A robot vacuum's brush roller is an ABS tube, 18 mm outside and 14 mm inside, under a rubber skin of 22.4 mm diameter. This piece closes the tube's driven end and takes the torque, 0.07 N m in use and 0.3 N m in a jam. The drive is a square of 5.4 mm with corners of 0.8 mm radius, which reaches from 1.8 mm outside the tube's end face to 1.8 mm inside it; a round shoulder stands where the square begins. The owner pulls the roller off by 4 mm along its axis to cut away hair, and must get it back on without looking. 100,000 pieces a year.

The piece has to stay in the tube for good, so I mould it in ABS like the tube and glue it. A spigot 8 mm long, tapering slightly from 14 mm, gives the joint its area, and a flange of 22.4 mm covers the ends of tube and skin.

The flange is 1.5 mm thick and leaves 0.3 mm to the shoulder. The socket is a square of 5.7 mm, 0.15 mm larger than the drive on each side, so that it slips on by hand. The drive engages over 3.3 mm, less than the 4 mm by which the roller is pulled off, and 0.9 mm stays free at the bottom.

A sharp-edged mouth would take the drive only within 0.15 mm of the middle, which is hard to find without looking. The mouth therefore has a chamfer of 1 mm at 45°. It opens to 7.7 mm, more than the 7.0 mm across the drive's corners, so that the drive centres itself at any angle and slips in as the roller is turned. It may start 1.15 mm off the middle with the squares in line, and (7.7 - 7.0) / 2 = 0.35 mm at the worst angle. The flats still bear over 3.3 - 1 = 2.3 mm.

In a jam the flats carry about 0.3 / (4 × 0.0019) = 39 N near each corner. The socket therefore lies in a solid core, with a 1.8 mm floor that also keeps dust out of the tube. Behind it the spigot is hollow.

The model, in build123d:

```python
"""Roller drive end."""

from build123d import *

DRAFT = 0.6
CORE_D = 18
CORE_BORE = 14
ROLLER_SKIN = 2.2
FAR = 400


def rect(x0, x1, y0, y1, r=0, grow=0):
    with BuildSketch() as sketch:
        with Locations(((x0 + x1) / 2, (y0 + y1) / 2)):
            size = abs(x1 - x0) + 2 * grow, abs(y1 - y0) + 2 * grow
            RectangleRounded(*size, r) if r else Rectangle(*size)
    return sketch.sketch


def disc(d, *centres):
    with BuildSketch() as sketch:
        with Locations(*(centres or [(0, 0)])):
            Circle(d / 2)
    return sketch.sketch


def poly(points, r=0):
    if sum(a[0] * b[1] - a[1] * b[0] for a, b in zip(points, [*points[1:], points[0]])) < 0:
        points = points[::-1]
    with BuildSketch() as sketch:
        Polygon(*points, align=None)
        if r:
            fillet(sketch.vertices(), r)
    return sketch.sketch


def drafted(sketch, start, end, draft=DRAFT, along="z", r=0, foot=0):
    """The sketch, extruded from the level start, where it is widest, to the level end. r rounds its far edges, and foot blends it into the floor that it stands on."""
    plane, sign = {"z": (Plane.XY, 1), "x": (Plane.YZ, 1), "y": (Plane.XZ, -1)}[along]
    solids = []
    for face in sketch.faces():
        with BuildPart(mode=Mode.PRIVATE) as feature:
            extrude(face if face.normal_at().Z > 0 else -face, amount=abs(end - start), taper=draft)
            if r:
                fillet(feature.faces().sort_by(Axis.Z)[-1].edges(), r)
            if foot:
                extrude(disc(2 * FAR), amount=-1)
                fillet(feature.edges().filter_by_position(Axis.Z, -0.01, 0.01).sort_by(SortBy.LENGTH)[:-1], foot)
                extrude(disc(3 * FAR), amount=-2, mode=Mode.SUBTRACT)
        solid = feature.part if sign * (end - start) > 0 else feature.part.mirror(Plane.XY)
        solids += [s.moved(plane.location * Pos(0, 0, sign * start)) for s in solid.solids()]
    return Part(solids)


def pad(sketch, start, end, draft=DRAFT, along="z", mode=Mode.ADD, r=0, foot=0):
    add(drafted(sketch, start, end, draft, along, r, foot), mode=mode)


def pocket(sketch, start, end, draft=DRAFT, along="z", r=0):
    pad(sketch, start, end, draft, along, Mode.SUBTRACT, r)


def spun(profile, at=(0, 0)):
    """A profile of (radius, height), revolved about an upright axis."""
    with BuildPart(mode=Mode.PRIVATE) as feature:
        revolve(Plane.XZ * poly(profile), Axis.Z)
    return feature.part.moved(Pos(*at))


def turned(profile, at=(0, 0), mode=Mode.ADD):
    add(spun(profile, at), mode=mode)


DOG = 5.4  # across the flats of the roller's square drive


def roller_plug(*hub):
    """The end of the roller: a spigot in the core and a flange, with the hub's profile from the flange's face round to the spigot's bore."""
    turned([(CORE_BORE / 2 - 1.8, -8), (CORE_BORE / 2 - 0.1, -8), (CORE_BORE / 2, 0), (CORE_D / 2 + ROLLER_SKIN, 0), (CORE_D / 2 + ROLLER_SKIN, 1.5), *hub])


with BuildPart() as end:
    roller_plug((0, 1.5), (0, -4.5), (CORE_BORE / 2 - 1.9, -4.5))
    pocket(rect(-DOG / 2, DOG / 2, -DOG / 2, DOG / 2, 0.8, 0.15), 1.5, -2.7)
    chamfer(end.faces().sort_by(Axis.Z)[-1].edges().sort_by(SortBy.LENGTH)[:-1], 1)  # the socket's mouth leads the drive in; the flange's rim, the longest edge, stays as it is

result = end.part
```
